A service technician takes this off to reach the boards and cables at the back of a delivery robot's cabinet. The opening is 654 mm high, and the side covers' edges are 372 mm apart at the bottom, each leaning in by 2°. Heights from the bottom edge: brackets with M4 threads wait 135 mm either side of the middle at 20, 310 and 628. Two key locks with 16 mm threaded bodies pass through, one 60 mm right of the middle at 22, seen from behind, the other 60 mm left at 336. Electronics near the top give off about 15 W, with no fan. People lean on it with up to 50 N, and it is wiped with disinfectant. The run is 300 a year.

A part of this size with one good face and only 300 a year doesn't earn an injection mould, so it is vacuum formed from ABS and trimmed on a router. That asks for draft and soft radii: the side flanges are 16 mm deep at 3°, with a 7 mm edge radius. They leave an even 1 mm seam to the side covers as both lean in.

A flat 3 mm sheet between six screws would bow by 10 mm or more under a 50 N push. A field 220 wide and 500 high is therefore raised by 5 mm; its sloping border stiffens the middle and costs nothing in the tool. The screws stay outside it, on the flat. The sheet inside the border is still flat and 203 mm wide, and gives by 2.5 to 6 mm in the middle (0.007 to 0.017 × 50 N × 203² / 5900 N mm, for edges held stiffly or free to turn). The border itself hangs between screws up to 318 mm apart, and sinks by up to 5 mm more (half the push on each side: 25 N × 318³ / (48 × 2300 N/mm² × 1340 mm⁴), counting 30 mm of sheet on either side of the slope). Nothing lies within 9 mm behind the field; at worst the sheet goes further and touches a cable, which gives way. The slotted band above the field has no such border: pushed there, the free top edge bows until it rests on the plate 5 mm behind it.

All openings face straight back, so the router cuts them in one setting: six 4.5 mm screw holes, two of 16.2 mm for the locks, and twelve slots of 60 × 6 mm near the top. The slots give about 42 cm², but they lie just below the electronics, so cooling is to be tested.

The part in CadQuery (millimetres):

```python
"""Rear cover, as seen from behind: x to the right, y up from the bottom edge, z outward from the flat outer face.

The constants count heights from the floor, 250 below the bottom edge, and x to the left.
"""

import math
import cadquery as cq


def cos(degrees):
    return math.cos(math.radians(degrees))


def tan(degrees):
    return math.tan(math.radians(degrees))


SIDES = (-1, 1)
CLEAR = {2: 2.4, 3: 3.4, 4: 4.5, 5: 5.5, 6: 6.6}  # clearance holes, ISO 273 medium
WALL = 3  # formed and moulded covers
DRAFT = 3
RUN_OUT = 25  # how far a formed sheet runs on past its trim line
CAB_Z = 250
HEAD_Z = 904
SEAM_X, SIDE_LEAN, SEAM = 185, 2, 1
EDGE_R = 7
REAR_DEPTH = 16
FIELD_W, FIELD_Z, FIELD_RISE = 220, (300, 800), 5  # raised field of the rear cover
VENT, VENT_PITCH = (60, 6), 12
REAR_VENTS = [(x, 835 + row * VENT_PITCH) for x in (-72, 0, 72) for row in range(4)]
BUTTON_HOLE = 16.2
CAB_DECK_T = 3
CAB_DECK_Z = 252
BRACKET_T = 2
LEVEL_Z = 284
LEVEL_PITCH = 318
PLATE_T = 3
ROOM_H = 286
RELEASES = [(-60, 272), (60, 586)]  # key locks in the rear cover, whose cables draw a compartment's bolts without power
PANEL_BRACKET_HOLE = (16, 15)
REAR_FIX_X = 135
TOP_PLATE_Z = LEVEL_Z + LEVEL_PITCH + ROOM_H + PLATE_T


def seam_x(z):
    return SEAM_X - (z - CAB_Z) * tan(SIDE_LEAN)


REAR_FIX_ZS = (CAB_DECK_Z + CAB_DECK_T, LEVEL_Z + ROOM_H + PLATE_T, TOP_PLATE_Z)  # the plates that carry front frame and rear cover

# the lowest brackets stand on their plate, the others hang below theirs
REAR_SCREWS = [
    (s * REAR_FIX_X, z + (BRACKET_T - PANEL_BRACKET_HOLE[1] if k else PANEL_BRACKET_HOLE[1]))
    for k, z in enumerate(REAR_FIX_ZS)
    for s in SIDES
]

REAR_LENGTH = HEAD_Z - SEAM / 2 - CAB_Z


def band_form(inset):
    """A tapering tray with rounded side flanges, its face at z = -inset."""
    low, high = -RUN_OUT, REAR_LENGTH + RUN_OUT
    side = inset / (cos(DRAFT) * cos(SIDE_LEAN))
    x_low, x_high = seam_x(CAB_Z + low) - side, seam_x(CAB_Z + high) - side
    return (
        cq.Workplane("XY", origin=(0, 0, -REAR_DEPTH))
        .polyline([(x_low, low), (x_high, high), (-x_high, high), (-x_low, low)])
        .close()
        .extrude(REAR_DEPTH - inset, taper=DRAFT)
        .faces(">Z")
        .edges("not |X")
        .fillet(EDGE_R - inset)
    )


def rear_form(inset=0):
    shrink = inset * tan(15)
    outline = (
        cq.Sketch()
        .rect(FIELD_W - 2 * shrink, FIELD_Z[1] - FIELD_Z[0] - 2 * shrink)
        .vertices()
        .fillet(30 - shrink)
    )
    field = (
        cq.Workplane("XY", origin=(0, sum(FIELD_Z) / 2 - CAB_Z, -inset))
        .placeSketch(outline)
        .extrude(FIELD_RISE, taper=60)
    )
    return band_form(inset).union(field).faces(">Z").edges().fillet(12 - inset)


trim = cq.Workplane("XY", origin=(0, 0, -REAR_DEPTH)).box(
    500, REAR_LENGTH, REAR_DEPTH + FIELD_RISE + 1, centered=(True, False, False)
)

rear_openings = (
    cq.Workplane("XY", origin=(0, 0, -WALL - FIELD_RISE))
    .pushPoints([(x, z - CAB_Z) for x, z in REAR_VENTS])
    .slot2D(*VENT)
    .pushPoints([(-x, z - CAB_Z) for x, z in RELEASES])
    .circle(BUTTON_HOLE / 2)
    .pushPoints([(-x, z - CAB_Z) for x, z in REAR_SCREWS])
    .circle(CLEAR[4] / 2)
    .extrude(2 * (WALL + FIELD_RISE))
)

result = rear_form().intersect(trim).cut(rear_form(WALL)).cut(rear_openings)
```
